Three pipe fittings (drain, sight glass and filler) connect to an insulated tank of inert fluid at 240 °C. Each needs a neck on the tank. For sight glass and filler it must reach the outside of the insulation; the drain's fitting has a long shank of its own.

- Tank walls: stainless steel, 2 or 4 mm thick, with a 23.2 mm hole. The joint must be tight for good.
- Insulation: 40 mm thick, with a 28 mm hole round the neck, 29 mm at the drain.
- Heater plates: they lie against the tank's underside on both sides of the drain, 30 mm apart, between tank and insulation.
- Fittings: male G1/2 thread, 14 mm long, sealed with tape, exchanged now and then.
- Worst load: a 50 N push by hand on the filler, 85 mm beyond the neck's outer end.
- Quantity: 75 a year.

Turned from stainless steel 304, the neck welds to the tank without a change of material. It is 26 mm in diameter and 40 mm long, so it fits the insulation's hole and, at sight glass and filler, ends flush with its outside, where a spanner reaches the fitting.

A 23 mm spigot, 2 mm long, centres it in the wall. The shoulder behind it rests on the sheet and gives the weld a clean corner. At the drain the heater plates leave only 2 mm beside the neck, so the weld's leg there must be 1.5 mm at most.

The bore is 19 mm, right for tapping G1/2. The thread is 18 mm deep for the fitting's 14, and is cut after welding, because the heat would distort it. It leaves 2.5 mm of wall.

The push on the filler bends the root with 50 × 125 = 6250 N mm. In the neck itself, even the spigot's thin section would bear only 6250 / 638 = 10 N/mm². The weak spot is the 2 mm tank wall round the neck: as a flat plate with a stiff boss of 13 mm radius it bears 6 × 6250 / (2π × 13 × 2²) = 115 N/mm². Steel 304 yields at about 120 N/mm² at 240 °C, so the wall holds, but with hardly any reserve for a harder push.

CAD program (FreeCAD, mm):

```python
"""Tank neck. Reaches out through the insulation; its mouth lies on z = 0."""

import FreeCAD as App
import Part
from FreeCAD import Vector

EDGE = 0.5  # lead-in on turned pieces
G_HALF = 20.96
WALL = 2
NECK_D = 26
NECK_L = 40
NECK_SPIGOT = 23
NECK_BORE = 19
NECK_TAP = 18


def half_section(*points):
    """A turned piece's outline, as radius and z."""
    corners = [Vector(r, 0, z) for r, z in points]
    return Part.Face(Part.makePolygon(corners + corners[:1]))


def stepped(steps, bore):
    """The outline of a turned piece from steps of (diameter, from z, to z), with a lead-in at each end of outside and bore."""
    outside = [(d / 2, z) for d, *ends in steps for z in ends]
    (r0, z0), (r1, z1) = outside[0], outside[-1]
    outside = [(r0 - EDGE, z0), (r0, z0 + EDGE), *outside[1:-1], (r1, z1 - EDGE), (r1 - EDGE, z1)]
    inside = [(bore / 2 + EDGE, z1), (bore / 2, z1 - EDGE), (bore / 2, z0 + EDGE), (bore / 2 + EDGE, z0)]
    return outside, inside


def make_turned(steps, bore):
    outside, inside = stepped(steps, bore)
    return half_section(*outside, *inside).revolve(Vector(0, 0, 0), Vector(0, 0, 1), 360)


NECK_STEPS = [(NECK_SPIGOT, -NECK_L - WALL, -NECK_L), (NECK_D, -NECK_L, 0)]

neck = make_turned(NECK_STEPS, NECK_BORE)
neck = neck.cut(Part.makeCylinder(G_HALF / 2, NECK_TAP, Vector(0, 0, -NECK_TAP)))

result = neck
Part.show(result)
```
